In a robot's wrist this shaft takes the drive of one axis through the middle of a gear unit, while a 15 mm shaft turns independently inside it. From its rear end, a drive tube with an involute spline (module 0.8, 41 teeth) engages over 0 to 26 mm. Bearings of 25 mm bore sit at 35 to 42 and 184 to 196 mm, a 25 mm lip seal at 45 to 52, and a mitre gear of 25 mm bore with a 6 mm keyway from 197 to 219. The rear end also houses a bearing of 24 × 5 mm and a seal of 22 × 5 mm for the inner shaft, and from 52 to 107 mm the whole runs in a 28 mm bore. It carries 13.8 N m at peak and 3,300 rpm, in grease; 400 a year.

The shaft lies between a 15 mm shaft and a 28 mm bore, so space sets its section. A 16 mm bore clears the inner shaft by 0.5 mm a side, and a 24.6 mm body clears the gear unit by 1.7 mm.

Torque is the smaller worry. At the key, 13.8 N m / 12.5 mm = 1.1 kN bears on 10 × 2 mm, or 55 MPa. 42CrMo4 carries that and can be hardened locally for the seal.

A 28 mm shoulder ends at 35 mm and stops the rear bearing, which must therefore come on from the gear end. The seal's land is ground to 24.92 mm, a little under the bearing's bore, so the bearing passes over it without scoring it.

The shaft is turned, bored from both ends, hobbed for the spline and ground on its seats. The rear mouth steps from 24 to 22 mm for the inner bearing and seal.

The model, in build123d:

```python
"""A5 hollow shaft."""

import math
from collections import namedtuple
from functools import cache
from build123d import *

SPLINE_MODULE, SPLINE_TEETH = 0.8, {"A4": 66, "A5": 41, "A6": 16}  # involute, centred on the flanks
SPLINE_PLAY = {"A4": 0.14, "A5": 0.14, "A6": 0.03}
DRAFT = math.tan(math.radians(2))
LEAD_IN = 0.5
CAST_EDGE = 1
TIGHT = 0.011  # seats of bearings and keyed hubs: m5 on shafts, N7 in housings
X, Y, Z, O = Vector(1, 0, 0), Vector(0, 1, 0), Vector(0, 0, 1), Vector(0, 0, 0)


def across(axis, at=0):
    """The plane square to an axis. Its sketch coordinates are (y, z), (x, z) or (x, y)."""
    return {"x": Plane.YZ.offset(at), "y": Plane.XZ.offset(-at), "z": Plane.XY.offset(at)}[axis]


def facing(at, out, x=None):
    """A place whose z points along out."""
    return Plane(origin=Vector(at), z_dir=out, x_dir=x or (Y if abs(out.X) > 0.9 else X - out * out.X)).location


def polar(r, angle):
    return r * math.cos(math.radians(angle)), r * math.sin(math.radians(angle))


def outline(points, plane=Plane.XZ):
    """A polygon; a third number rounds that corner."""
    with BuildSketch(plane) as sketch:
        Polygon(*[p[:2] for p in points], align=None)
        for u, v, r in (p for p in points if len(p) == 3):
            fillet(sketch.vertices().sort_by_distance((u, v, 0))[0], r)
    return sketch.sketch


def band(circles, plane=Plane.XY, grow=0):
    """The outline of a band laid anticlockwise round circles (u, v, radius); a negative radius presses it in."""
    circles = [(Vector(u, v), r + grow) for u, v, r in circles]
    leaves = [math.atan2((b - a).Y, (b - a).X) - math.acos((r - s) / (b - a).length) for (a, r), (b, s) in zip(circles, circles[1:] + circles[:1])]
    arcs = []
    for (centre, r), come, go in zip(circles, leaves[-1:] + leaves, leaves):
        sweep = (go - come) % math.tau - (math.tau if r < 0 else 0)
        arcs.append([centre + Vector(math.cos(come + sweep * f), math.sin(come + sweep * f)) * r for f in (0, 0.5, 1)])
    edges = [e for arc, after in zip(arcs, arcs[1:] + arcs[:1]) for e in (Edge.make_three_point_arc(*arc), Edge.make_line(arc[2], after[0]))]
    return plane * Face(Wire(edges))


def arc_slot(r, start, end, width):
    with BuildSketch() as sketch:
        SlotArc(Edge.make_circle(r, start_angle=start, end_angle=end), width)
    return sketch.sketch


def boss(circles, axis, root, tip, draft=DRAFT):
    """A drafted boss or pocket, largest at its root."""
    shrink = abs(tip - root) * draft
    if len(circles) == 1:
        (u, v, r), = circles
        a, b = (across(axis, at).from_local_coords((u, v)) for at in (root, tip))
        return Solid.make_cone(r, r - shrink, abs(tip - root), Plane(a, z_dir=b - a)) if draft else rod(a, (b - a).normalized(), 2 * r, abs(tip - root))
    face = band(circles, across(axis, root))
    if not draft:
        return Solid.extrude(face, across(axis, tip).origin - across(axis, root).origin)
    return Solid.make_loft([face.outer_wire(), band(circles, across(axis, tip), -shrink).outer_wire()], True)


def rod(at, way, d, length):
    return Solid.make_cylinder(d / 2, length, Plane(Vector(at), z_dir=way))


def spun(points, at=O, out=Z):
    """A solid of revolution from (radius, height) points."""
    return facing(at, out) * Solid.revolve(outline(points).face(), 360, Axis.Z)


Seat = namedtuple("Seat", "at out d high inner fit", defaults=(0, False))  # round face or bore, from its floor outward; inner: what is open before
Slot = namedtuple("Slot", "at to out d high")  # round-ended, from its floor outward
Track = namedtuple("Track", "at out d high r start end")  # a slot along an arc about at
Rim = namedtuple("Rim", "at out d high", defaults=(CAST_EDGE,))  # a chamfer round a face
Hole = namedtuple("Hole", "at out d deep tap thread fit point pitch sink", defaults=(0, 0, False, 140, 0, 0))  # from its mouth inward; pitch: if not coarse; sink: the break of its mouth


def cutters(cuts):
    """What a list of machined features takes away."""
    solids = []
    for c in cuts:
        r = c.d / 2
        if isinstance(c, Hole):
            wall = [(c.tap / 2, 0), (c.tap / 2, -c.thread), (r, -c.thread)] if c.tap else [(r + c.sink, 0), (r, -c.sink)] if c.sink else [(r, 0)]
            solids.append(spun([(0, 0), *wall, (r, -c.deep), (0, -c.deep - r / math.tan(math.radians(c.point / 2)))], c.at, c.out))
        elif isinstance(c, Slot):
            run = Vector(c.to) - Vector(c.at)
            solids.append(facing(c.at, c.out, run.normalized()) * boss([(0, 0, r), (run.length, 0, r)], "z", 0, c.high, 0))
        elif isinstance(c, Track):
            solids.append(facing(c.at, c.out) * Solid.extrude(arc_slot(c.r, c.start, c.end, c.d).face(), Z * c.high))
        elif isinstance(c, Rim):
            solids.append(spun([(r - c.high - 1, 1), (r + 1, 1), (r + 1, -c.high - 1)], c.at, c.out))
        elif isinstance(c, Seat) and c.fit:
            solids.append(spun([(0, 0), (r, 0), (r, c.high - LEAD_IN), (r + LEAD_IN, c.high), (0, c.high)], c.at, c.out))
        else:
            solids.append(rod(c.at, c.out, c.d, c.high))
    return solids


Turned = namedtuple("Turned", "outside inside", defaults=((),))


def contour(steps, side):
    """The (radius, z) line of the outside (side 1) or the bore (side -1), with a lead-in on each edge."""
    line, start = [], 0
    for k, (d, end, *nose) in enumerate(steps):
        for z, way, near in ((start, 1, k - 1), (end, -1, k + 1)):
            proud, lead = ((d - steps[near][0]) * side, LEAD_IN) if 0 <= near < len(steps) else (d, max([LEAD_IN, *nose]))
            line += [(d / 2 - side * lead, z), (d / 2, z + way * lead)][::way] if d and proud > 2.5 else [(d / 2, z + way * (0 < proud < 1))]
        start = end
    return line


def half_section(shape):
    inside = contour(shape.inside or [(0, shape.outside[-1][1])], -1)
    if len(inside) > 2:
        inside = [p for k, p in enumerate(inside) if p[0] or k in (0, len(inside) - 1) or inside[k - 1][0] or inside[k + 1][0]]
    return outline(contour(shape.outside, 1) + inside[::-1])


def turned(shape, cuts=(), more=()):
    with BuildPart() as piece:
        revolve(half_section(shape), Axis.Z)
        if cuts or more:
            add([*cutters(cuts), *more], mode=Mode.SUBTRACT)
    return piece.part


KEY = (6, 4, 16)  # DIN 6885-3, half of its height in the shaft; one size for shafts from 15 to 25


def keyseat(d, z):
    run = (KEY[2] - KEY[0]) / 2
    return Slot(Vector(d / 2 - KEY[1] / 2, 0, z - run), Vector(d / 2 - KEY[1] / 2, 0, z + run), X, KEY[0], KEY[1] / 2 + 0.5)


def gap_flank(module, teeth, radii, shift=0, backlash=0):
    """Points (along, across) on one flank of an involute tooth gap."""
    pitch_r, pressure = module * teeth / 2, math.radians(20)
    involute = lambda a: math.tan(a) - a
    half = (module * (math.pi / 2 - 2 * shift * math.tan(pressure)) + backlash) / 2 / pitch_r
    return [polar(r, math.degrees(half - involute(pressure) + involute(math.acos(min(1, pitch_r * math.cos(pressure) / r))))) for r in radii]


SPLINE_D = {axis: SPLINE_MODULE * (teeth + 2) for axis, teeth in SPLINE_TEETH.items()}
SPLINE_L = {"A4": 32, "A5": 26, "A6": 20}
NOSE = 2
FLANK_LEVELS = (-1.25, -0.8, -0.3, 0.4, 1.1)  # in modules from the pitch circle


def spline_outline(axis, play=0):
    teeth = SPLINE_TEETH[axis]
    flank = gap_flank(SPLINE_MODULE, teeth, [SPLINE_MODULE * (teeth / 2 + h) for h in FLANK_LEVELS], backlash=play)
    return [tuple(Vector(u, v).rotate(Axis.Z, 360 * k / teeth))[:2] for k in range(teeth) for u, v in [(u, -v) for u, v in flank[::-1]] + flank]


def spline(axis, start, end, play=0):
    """Curved flanks between flat roots and tips."""
    points, count = [(*p, start) for p in spline_outline(axis, play)], len(FLANK_LEVELS)
    flanks = [points[k:k + count] for k in range(0, len(points), count)]
    edges = [e for flank, after in zip(flanks, flanks[1:] + flanks[:1]) for e in (Edge.make_spline(flank), Edge.make_line(flank[-1], after[0]))]
    return Solid.extrude(Face(Wire(edges)), Z * (end - start))


def spline_gaps(axis, start):
    return disc(SPLINE_D[axis] + 1, start, start + SPLINE_L[axis]) - spline(axis, start, start + SPLINE_L[axis], SPLINE_PLAY[axis])


def ring_groove(d, start, end):
    return disc(d + 20, start, end, d)


HOLLOW_LAND = (24.92, 43, 55)
HOLLOW_SHAFT = Turned([(SPLINE_D["A5"], SPLINE_L["A5"], NOSE), (28, 35), (25 + TIGHT, HOLLOW_LAND[2]), (24.6, 183), (25 + TIGHT, 219)], [(24 - TIGHT, 5), (22, 12), (16, 219)])
HOLLOW_SHAFT_CUTS = [keyseat(25, 208)]


@cache
def make_a5_hollow_shaft():
    return turned(HOLLOW_SHAFT, HOLLOW_SHAFT_CUTS, [spline_gaps("A5", 0), ring_groove(*HOLLOW_LAND)])


def disc(d, start, end, inside=0):
    whole = rod(Z * start, Z, d, end - start)
    return whole - rod(Z * start, Z, inside, end - start) if inside else whole


result = make_a5_hollow_shaft()
```
